- Carries the filters of a floor robot's dirt container. Air comes up from the dust chamber, through the filters, into the lid. The owner lifts it out to clean it.
- Datum: top face of a 2 mm foam gasket on the container; z up.
- Gasket and cover have an opening of 44 x 130 mm, corners 3 mm. The chamber below is shared with the dust, so depth costs dirt volume.
- Lid: clear room of 53 x 138 mm up to z 10; four stubs, at 52 mm either side of the middle, come down to z 1.4 and hold tray and filter.
- Filters, from below: mesh 0.5 mm, foam 3 mm, pleated filter 41 x 127 x 8 mm with a soft rim.
- Up to 3,000 Pa across a clogged filter.
- Magnets close the lid, so sealing force is scarce.
- 50,000 a year.

The filters stack to 11.5 mm and the lid's stubs stop at z 1.4. So I let the tray hang 11.5 mm into the chamber with a 1.4 mm floor, which brings the filter's top level with the rim, and the stubs hold both. A clogged filter lifts with 3,000 Pa × 44 × 130 mm² = 17 N, and the stubs take it.

The inside is 40.8 x 126.8 mm, slightly under the pleated filter, so its soft rim seals. Three windows of 35 x 38.5 mm open the floor, with 2.5 mm bars between them to carry the mesh.

The rim overlaps the gasket by 2 mm. A flat rim would need more force than magnets can spare, so a bead 0.9 mm wide and 0.55 mm deep sinks into the foam. Two upright tabs, 18 mm wide and 7 mm high, give the fingers a hold and clear the lid.

Moulded in ABS with drafted walls and parted under the rim, it needs no slides.

CAD program (FreeCAD, mm):

```python
"""Filter tray.

The datum, the gasket's top face, lies at z = 43.5 here (H_GASKET), and the middle of the opening at x = 88, y = 0.
"""

import math
import FreeCAD as App
import Part
from FreeCAD import Vector

SIDES = (-1, 1)  # left, right
DRAFT = 0.7
H_COVER = 41.5
FILTER, TRAY_DEPTH, TRAY_T = (66, 110, -65, 65), 11.5, 1.4
H_GASKET, H_SEAT, SEAL_BEAD = H_COVER + 2, H_COVER + 1.45, 0.9  # narrow beads on lid and tray sink into the gasket, so that the magnets outpull it


def rect(box, r, grow, z):
    """A wire around the box, grown on all sides, with corners of radius r."""
    x0, x1, y0, y1 = box[0] - grow, box[1] + grow, box[2] - grow, box[3] + grow
    centres = [(x1 - r, y1 - r), (x0 + r, y1 - r), (x0 + r, y0 + r), (x1 - r, y0 + r)]
    arcs = [Part.makeCircle(r, Vector(cx, cy, z), Vector(0, 0, 1), 90 * i, 90 * (i + 1))
            for i, (cx, cy) in enumerate(centres)]
    edges = []
    for a, b in zip(arcs, arcs[1:] + arcs[:1]):
        edges += [a, Part.makeLine(a.Vertexes[-1].Point, b.Vertexes[0].Point)]
    return Part.Wire(edges)


def tile(at, w, h):
    return at[0] - w / 2, at[0] + w / 2, at[1] - h / 2, at[1] + h / 2


def rise(box, r, grow, z0, z1):
    """A solid from z0 to z1, narrowing toward z1 by the draft."""
    inset = abs(z1 - z0) * math.tan(math.radians(DRAFT))
    return Part.makeLoft([rect(box, r, grow, z0), rect(box, r - inset, grow - inset, z1)], True, True)


def slab(box, r, grow, z0, z1):
    return Part.Face(rect(box, r, grow, z0)).extrude(Vector(0, 0, z1 - z0))


def seal_bead(box, corner, grow, z0, z1):
    return slab(box, corner, grow, z0, z1).cut(slab(box, corner - SEAL_BEAD, grow - SEAL_BEAD, z0, z1))


H_TRAY_FLOOR, TRAY_WINDOW = H_GASKET - TRAY_DEPTH + TRAY_T, 41


def make_filter_tray():
    """Hangs in the dust chamber, holds mesh, foam and pleated filter, and is lifted out by its two tabs"""
    x, rim = sum(FILTER[:2]) / 2, H_GASKET + TRAY_T
    body = rise(FILTER, 3, -0.15, H_GASKET, H_GASKET - TRAY_DEPTH)
    flange = slab(FILTER, 3, 2, H_GASKET, rim)
    bead = seal_bead(FILTER, 3, 2, H_SEAT, H_GASKET)
    tabs = [rise(tile((x, s * (FILTER[3] + 0.5)), 18, 1.6), 0.7, 0, rim, rim + 7) for s in SIDES]
    tray = body.multiFuse([flange, bead] + tabs).removeSplitter()

    tray = tray.cut(rise(FILTER, 2, -1.6, rim, H_TRAY_FLOOR))
    for k in (-1, 0, 1):
        window = tile((x, k * TRAY_WINDOW), 35, TRAY_WINDOW - 2.5)
        tray = tray.cut(slab(window, 2, 0, H_TRAY_FLOOR - 2, H_TRAY_FLOOR + 1))
    return tray.removeSplitter()


result = make_filter_tray()
Part.show(result)
```
